- Keeps dust and splashes (IP54) out between a robot joint's housing and its plastic lid.
- The housing is a barrel of 58 mm radius, whose wall is 2.5 mm thick at the top of the rim and 3.4 at its lowest point. It is cut off on a slant: the rim is a plane that rises 44 mm across the barrel's 116 mm.
- The lid stands on hard posts. Screwed down, its edge stays 2 mm off the rim, measured square to it.
- That edge presses from radius 56.5 to 58.3, seen along the barrel; outside it a skirt begins at 58.3.
- Only four small screws pull the lid down, and the lid is thin.
- The lid comes off at service.
- Needed: 12,000 a year.

A slanted cut through a round barrel is a flat ellipse, so the seal can be cut from flat sheet on a steel-rule die.

Four small screws and a thin lid cannot squeeze solid rubber evenly. Closed-cell EPDM foam is soft enough and takes up no water. At 3 mm it is squeezed by a third, to 2 mm. If rim and lid are 0.3 mm out, 0.7 mm of squeeze remains.

The slope is atan(44/116) = 20.8°, which makes the outline 124.7 by 116.6 mm. Its outer edge meets the lid's skirt, and that centres it.

The die cuts square to the sheet, but the skirt runs along the barrel. Over the 2 mm between rim and lid that makes 2 × tan 20.8° = 0.8 mm along the slope: centred on the rim, the gasket would leave that much of the lid's edge bare at the high end, and the skirt could catch it at the low end. So it is laid in the lid, against the edge, and goes down with it; the soft foam leans with the skirt. Loose, it would drop out as the lid is turned over, so the foam must be bought with a self-adhesive back that holds on the lid's polypropylene. At service it comes off with the lid.

Laid so, a width of 3.2 mm covers the lid's whole 1.8 mm edge, with over 1 mm to spare on the inside, so a gasket laid slightly off still seals.

The part in build123d (millimetres):

```python
"""Large lid gasket."""

from math import atan, cos, sin
from types import SimpleNamespace
from build123d import *

LARGE = SimpleNamespace(
    name="Large", r=58, seam=62.9, band=12, face=68.9,
    rim=(18, 62), flank=20, crotch=3, lid_top=70, lid_round=14,
    post_r=49, posts=(45, 135, 225, 315), lid_post=12, lid_screw=8,
    # size 25 gear
    gear_r=55, ring_r=43, spline_r=31, roller=3.5, cam=(-55, -46), screw=4,
    output_z=-58, gear_z=(-52, -32), plate_z=(-29, -24), deck=7,
    gear_bolt_r=51, gear_bolts=range(0, 360, 30), gear_screw=35, gear_dowel=15,
    flange_bolt_r=36.5, flange_bolts=[11.25 + 22.5 * k for k in range(16)], flange_screw=14, pilot_r=32.5,
    # shaft and sealed 6805 bearings
    bearing=(25, 28.8, 37, 7), front_z=-63, rear_z=-33,
    bore_ring=(39, 1.5, 3.2), shaft_ring=(23.9, 1.2, 2.2),  # groove to DIN 472 and DIN 471, the ring's thickness and its wall
    shaft_bore=18, cam_seat=28, collar=31, rotor_seat=24, brake_seat=22, hub_seat=21, sleeve=(16, 13),
    # motor, board, brake and encoders
    stator_r=38, air_gap_r=23, stack=(-18, 4), end_turn=4.5, lead_r=31, bulkhead=(10, 13),
    board_z=16, board_r=53.5, lead_angle=255, window=(20, 28),
    solenoid_r=25, solenoid_angle=180, washer_r=16, encoder_r=20, reader_angle=90,
    wave_strip=0.7, wave_force=500,  # the brake is set to slip at 200 N m on the joint; gravity asks 104
    # N m: motor without end, gear friction at speed, the gear's limit for mean torque, the controller's peak
    motor_torque=1.3, friction=20, gear_torque=140, peak=150, motor_amps=11,
    plate_r=30, grommet_x=44, grommet=(12, 2.7),  # its hole in the plate, and its free bore for bundles of 3.1 and 3.5
    plug_r=44, plugs=dict(J1=19, J2=33, J3=-19, J4=-33, J5=288, J6=165, J7=80, J8=238, J9=62),
    # free lengths: power and bus behind the shaft's and the port's grommet; the fused outlet; motor, brake and both encoders
    tails=((70, 85), (44, 65)), outlet_tail=72, leads=(62, 31, 37, 110),
)
LID_PLAY = 0.3
GASKET = 3
GASKET_WIDTH = 3.2


def slant(j, low, high):
    """The plane of the rim: `low` on the barrel's -X side and `high` on its +X side."""
    tilt = atan((high - low) / (2 * j.r))
    return Plane(origin=(0, 0, (low + high) / 2), x_dir=(cos(tilt), 0, sin(tilt)), z_dir=(-sin(tilt), 0, cos(tilt)))


j = LARGE

short = j.r + LID_PLAY
long = short / slant(j, *j.rim).z_dir.Z
with BuildPart() as gasket:
    with BuildSketch():
        Ellipse(long, short)
        Ellipse(long - GASKET_WIDTH, short - GASKET_WIDTH, mode=Mode.SUBTRACT)
    extrude(amount=GASKET)

result = gasket.part
```
